One small pinion is to serve all three wrist drives of a robot arm, so 4,500 a year for 1,500 arms.

Each drive shaft is 8 mm in diameter and 14 mm long from its shoulder, with a 2 mm wide key that reaches 4.8 mm from the axis and an M4 thread in the end. In one drive the driven gear's axis is 30 mm away and it must turn 2.33 times slower. In the other two it is 22.5 mm away and 1.5 times slower. The driven teeth lie between 4 and 13.5 mm from the shoulder. The tightest opening round the pinion is 26 mm in diameter.

The motors give 0.65 N m continuously and about 1.8 N m at peak, up to 6,000 rpm, in grease, with constant reversing.

Both centre distances have to work with one tooth form. Module 1 with 18 teeth does it: against 42 teeth the spacing is 30 mm, and against 27 it is 22.5 mm. Eighteen is also just above the 17 at which a hob starts to undercut the tooth roots.

The pitch circle is 18 mm, so 1.8 N m makes 200 N at the teeth. On a 9 mm mating face that is about 72 MPa of bending. The tips measure 20 mm and pass the 26 mm opening.

The teeth are 10.5 mm wide and start 4 mm from the shoulder, which covers the driven gear in every drive. A 13 mm hub fills those 4 mm, so the part seats on the shoulder. An M4 screw clamps it at the other end, with a 9.4 mm flanged head that reaches past the 8 mm bore. The part is 14.5 mm long, 0.5 mm more than the shaft: at an equal 14 mm the head could land on the shaft's end and leave the pinion loose, while this still clamps with both lengths 0.2 mm out. Between keyway and tooth root 2.6 mm remain.

I make it of 16MnCr5, hobbed and case-hardened against wear at this speed, with only the bore ground. Each tooth is 0.04 mm thin to make up for unground flanks.

CAD program (FreeCAD, mm):

```python
"""Motor pinion: z = 0 is its toothed end, 0.5 beyond the shaft's tip; the hub's end, at z = 14.5, seats on the shaft's shoulder."""

import math
import FreeCAD as App
import Part
from FreeCAD import Vector

MOTOR_PINION = (1, 18)
BACKLASH = 0.04  # off each gear, for flanks that are hobbed and case-hardened

Z = Vector(0, 0, 1)


def polar(radius, angle):
    return Vector(radius * math.cos(math.radians(angle)), radius * math.sin(math.radians(angle)), 0)


def teeth(module, count, backlash):
    """An involute spur gear's outline, 20 degrees, with a tooth on the x axis."""
    pitch = module * count / 2
    base, tip, root = pitch * math.cos(math.radians(20)), pitch + module, pitch - 1.25 * module

    def involute(r):
        angle = math.acos(min(base / r, 1))
        return math.tan(angle) - angle

    def half(r):
        return math.degrees((math.pi * module / 2 - backlash) / (2 * pitch) + involute(pitch) - involute(r))

    radii, step = (max(base, root), (max(base, root) + tip) / 2, tip), 360 / count
    edges = []
    for k in range(count):
        middle = k * step
        rising = [polar(r, middle - half(r)) for r in radii]
        falling = [polar(r, middle + half(r)) for r in reversed(radii)]
        foot = polar(root, middle + half(root))
        if root < base:
            edges.append(Part.LineSegment(polar(root, middle - half(root)), rising[0]).toShape())
        edges.append(Part.Arc(*rising).toShape())
        edges.append(Part.Arc(rising[-1], polar(tip, middle), falling[0]).toShape())
        edges.append(Part.Arc(*falling).toShape())
        if root < base:
            edges.append(Part.LineSegment(falling[-1], foot).toShape())
        edges.append(Part.LineSegment(foot, polar(root, middle + step - half(root))).toShape())
    return Part.Face(Part.Wire(edges))


# A spur gear: teeth from z = 0, then its hub
width, hub = 10.5, 13
length = 14.5  # 0.5 longer than its shaft, so that the end screw clamps it
bore, key, key_top = 8, 2, 5

part = teeth(*MOTOR_PINION, BACKLASH).extrude(Z * width)
part = part.fuse(Part.makeCylinder(hub / 2, length)).removeSplitter()
part = part.cut(Part.makeCylinder(bore / 2, length))
for z, way in ((0, 1), (length, -1)):
    part = part.cut(Part.makeCone(bore / 2 + 0.3, bore / 2, 0.3, Vector(0, 0, z), Z * way))
part = part.cut(Part.makeBox(key_top, key, length, Vector(0, -key / 2, 0)))

result = part.removeSplitter()
Part.show(result)
```
